Two thin cables hang from a forklift's mast to its lifting carriage and are kept taut by a spring. Design the bracket that holds their gland on the carriage.

The datum is the cables' upright centreline:
- The carriage is S355 plate. Its rear face is flat and upright, 84 mm ahead of the line.
- The gland has an M20 × 1.5 thread, 9 mm long, under a 25 mm hexagon. It sits on top of the bracket, with the hexagon's underside 274 mm above the floor when the forks are down.
- When the carriage is lowered into the mast, the bracket passes an upright lug. The lug starts 11.2 mm to one side of the line, and its nose ends 13 mm behind it.

The cables pull upward with 25 to 75 N. One per truck, 100 trucks a year.

The pull is small. At 75 N and 84 mm the root sees 6.3 N m, or 12 MPa, so thread and clearance set the shape.

The plate is 10 mm thick, which takes the whole 9 mm of the gland's thread. It is 32 mm wide, so 6 mm of metal surrounds the thread and the hexagon sits fully on it. It runs 100 mm back from the carriage.

The free end is a half circle of 16 mm radius about the thread. A square end would reach 16 mm behind the line across the full width, and hit the lug, whose nose ends at 13. The round end passes it with about 1.2 mm to spare.

S355 matches the carriage that it is welded to. The plate is laser-cut and tumbled, then tapped before welding, while it is easy to hold.

The part in build123d (millimetres):

```python
"""Gland plate. Its round end passes the mast's upright lug as the carriage goes in.
The cables' centreline is at x = -136, y = 0; x runs toward the carriage, and z is the height above the floor with the forks down."""

import math
from build123d import *

PLANES = {"x": Plane.YZ, "y": Plane.XZ, "z": Plane.XY}
WAYS = {"+x": (1, 0, 0), "-x": (-1, 0, 0), "+y": (0, 1, 0), "-y": (0, -1, 0), "+z": (0, 0, 1), "-z": (0, 0, -1)}
ADD = Mode.ADD
CUT = Mode.SUBTRACT


def sin(angle):
    return math.sin(math.radians(angle))


def tan(angle):
    return math.tan(math.radians(angle))


def spot(axis, level, u, v):
    """The point at that level of an axis; u and v are the other two coordinates, in the order x, y, z."""
    return {"x": (level, u, v), "y": (u, level, v), "z": (u, v, level)}[axis]


def mirrored(corners, index=0):
    """Half an outline, and back along its mirror image in u (index 0) or v (index 1)."""
    return [*corners, *[tuple(-s if i == index else s for i, s in enumerate(c)) for c in corners[::-1] if c[index]]]


def outline(corners):
    """A face through corners (u, v), or (u, v, radius) where they are rounded."""
    points, runs, edges = [Vector(c[0], c[1]) for c in corners], [], []
    for i, (p, c) in enumerate(zip(points, corners)):
        if len(c) < 3 or not c[2]:
            runs.append([p])
            continue
        a, b = (points[i - 1] - p).normalized(), (points[(i + 1) % len(points)] - p).normalized()
        half = a.get_angle(b) / 2
        runs.append([p + a * (c[2] / tan(half)), p + (a + b).normalized() * (c[2] / sin(half) - c[2]), p + b * (c[2] / tan(half))])
    for run, following in zip(runs, runs[1:] + runs[:1]):
        if len(run) == 3:
            edges.append(Edge.make_three_point_arc(*run))
        if (following[0] - run[-1]).length > 1e-6:
            edges.append(Edge.make_line(run[-1], following[0]))
    return Face(Wire(edges))


def prism(axis, start, end, corners):
    face = PLANES[axis].location * (corners if isinstance(corners, Face) else outline(corners))
    return Solid.extrude(face.moved(Location(spot(axis, start, 0, 0))), spot(axis, end - start, 0, 0))


def pad(axis, start, end, corners, mode=ADD):
    """Extrudes an outline along an axis, from start to end."""
    add(prism(axis, start, end, corners), mode=mode)


def rods(axis, start, end, d, spots=((0, 0),), mode=ADD):
    add([Solid.make_cylinder(d / 2, abs(end - start), Plane(spot(axis, min(start, end), *s), z_dir=WAYS["+" + axis])) for s in spots], mode=mode)


def holes(axis, start, end, d, spots=((0, 0),)):
    rods(axis, start, end, d, spots, CUT)


GLAND_THREAD = (20, 1.5, 9)
HEEL = -12
CARRIAGE_T = 40
CARRIAGE_X = HEEL - CARRIAGE_T
GROOVE = 74
OUTER_T = 20
OUTER_X = -139
OUTER_BACK = OUTER_X - GROOVE / 2 - OUTER_T
TIE_T = 40
TIE_X = OUTER_BACK - TIE_T / 2
CHAIN_R = 40
CHAIN_X = TIE_X + 2 * CHAIN_R
GLAND_PLATE_Z = (264, 274)

with BuildPart() as plate:
    pad("z", *GLAND_PLATE_Z, mirrored([(CARRIAGE_X, 16), (CHAIN_X - 16, 16, 16)], 1))
    holes("z", *GLAND_PLATE_Z, GLAND_THREAD[0], [(CHAIN_X, 0)])

result = plate.part
```
